Needed: the jet that blows old solder off a robot's soldering tip, 200 a year. Air comes at up to 4 bar through a 5 mm cross channel in a small aluminium head. Measure from that channel's axis, along the jet.

A reamed 3 mm hole leads from the channel to the head's outer face, 6.7 mm out, and already points at the tip. The nozzle sits in this hole and must not reach into the channel, whose wall is 2.5 mm out. It then passes the middle of a slot 5 mm wide in the 4 mm front plate of the waste box, at 10 degrees to the slot's sides. The plate's inner face is about 11.3 mm out, and the air should be released beyond it, so that the solder stays in the box. Hot solder splashes and flux reach the nozzle's end.

The nozzle starts 3 mm from the channel's axis, just clear of its wall, and ends at 15 mm, nearly 4 mm inside the box. That makes it 12 mm long.

It is held by a press fit: 3.03 mm in the reamed 3 mm hole, over about 3.3 mm. Air at 4 bar pushes it outward with only 0.4 x 7.1 = 2.8 N, so no thread or glue is needed. A chamfer of 0.4 mm leads it in. In the 5 mm slot, which it crosses at a slant, it has at least 0.5 mm of room a side.

The bore is 1.6 mm, straight through. At 4 bar it passes about 120 litres of free air a minute before losses, but only in short puffs. The front tapers to 2.2 mm, which leaves little face for solder to settle on.

Stainless 303 withstands flux and splashes; the piece is turned from bar.

CAD program (CadQuery, mm):

```python
"""Air nozzle. Z runs along the jet from the nozzle's inner end, which lies 3 mm from the channel's axis."""

import cadquery as cq

# (diameter, z) corners
profile = [(1.6, 0), (2.6, 0), (3.03, 0.4), (3.03, 10), (2.2, 12), (1.6, 12)]

result = (
    cq.Workplane("XZ")
    .polyline([(d / 2, z) for d, z in profile])
    .close()
    .revolve(360, (0, 0), (0, 1))
)
```
